The legs of our cargo drone's landing cage stand 850 mm apart and must not spread when the arm struts pull on them. This part joins a left leg to a right one.

Measured from the aircraft's middle plane, each side offers a level round steel socket with a 32.4 mm bore. The socket's mouth is at 345 mm and the leg's surface behind it at 405 mm. An upright 6.6 mm hole crosses the socket at 363 mm, for an M6 bolt.

Expect about 5 kN of pull at proof load if the skids below stay straight, up to 13 kN as they bend, and some push in a hard landing. Crews replace the part in the field, and it should be light. 80 a year, used outdoors.

Two round sockets in line ask for a plain tube. Nothing is welded to it, so 6061-T6 keeps its full strength and saves about 1.4 kg a beam over the same tube in steel. It is sawn, cross-drilled in a jig and anodised.

The outside is 32 mm, which slides into the 32.4 mm bores. With a 4 mm wall, 280 mm² are left beside the bolt hole, so 13 kN gives 46 MPa. The bolt's bearing on the walls sets their thickness more than the pull does. On a 2.5 mm wall, an M6 bolt would bear with 13,000/(2 x 6 x 2.5) = 433 MPa. The alloy yields at about 240 MPa, so such a beam would hold only about 7 kN; beyond that its bolt holes would stretch and the legs spread. Even on 4 mm, an M6 bolt would bear with 271 MPa. So the beam has 9 mm holes for M8 bolts, which gives 13,000/(2 x 8 x 4) = 203 MPa; a proof test must show that it is enough. The sockets' designer is asked to open their 6.6 mm holes to 9 mm as well, and to change the bolts to M8 x 50 with M8 lock nuts. In push, the tube buckles only at about 33 kN over 850 mm.

It is 786 mm long. Each end reaches 48 mm into its socket and stops 12 mm short of the leg, so that saw tolerance and weld distortion never jam it. To change it, a side frame must be unbolted and drawn aside.

The part in FreeCAD (millimetres):

```python
"""Cross beam."""

import math

import FreeCAD as App
import Part
from FreeCAD import Vector

ARMS = 8
STEP = 360 / ARMS
HALF = math.radians(STEP / 2)
CLAMP_R = (280, 460)
CLEAR = {3: 3.4, 4: 4.5, 5: 5.5, 6: 6.6, 8: 9}  # ISO 273, medium
SKID_X = CLAMP_R[1] * math.cos(HALF)
BAR_D = 32
BAR_WALL = 4
STUB_BOLT = 62
BAR_SHORT = 32


def tube(d, wall, start, end):
    """A length of tube along x."""
    base = Vector(start, 0, 0)
    axis = Vector(1, 0, 0)
    outer = Part.makeCylinder(d / 2, end - start, base, axis)
    inner = Part.makeCylinder(d / 2 - wall, end - start, base, axis)
    # turn the seam to the side, clear of holes along z
    return outer.cut(inner).rotated(Vector(0, 0, 0), axis, 90)


def make_cross_beam():
    beam = tube(BAR_D, BAR_WALL, BAR_SHORT - SKID_X, SKID_X - BAR_SHORT)
    holes = [
        Part.makeCylinder(CLEAR[8] / 2, 2 * BAR_D, Vector(x, 0, -BAR_D))
        for x in (STUB_BOLT - SKID_X, SKID_X - STUB_BOLT)
    ]
    return beam.cut(holes)


result = make_cross_beam()
Part.show(result)
```
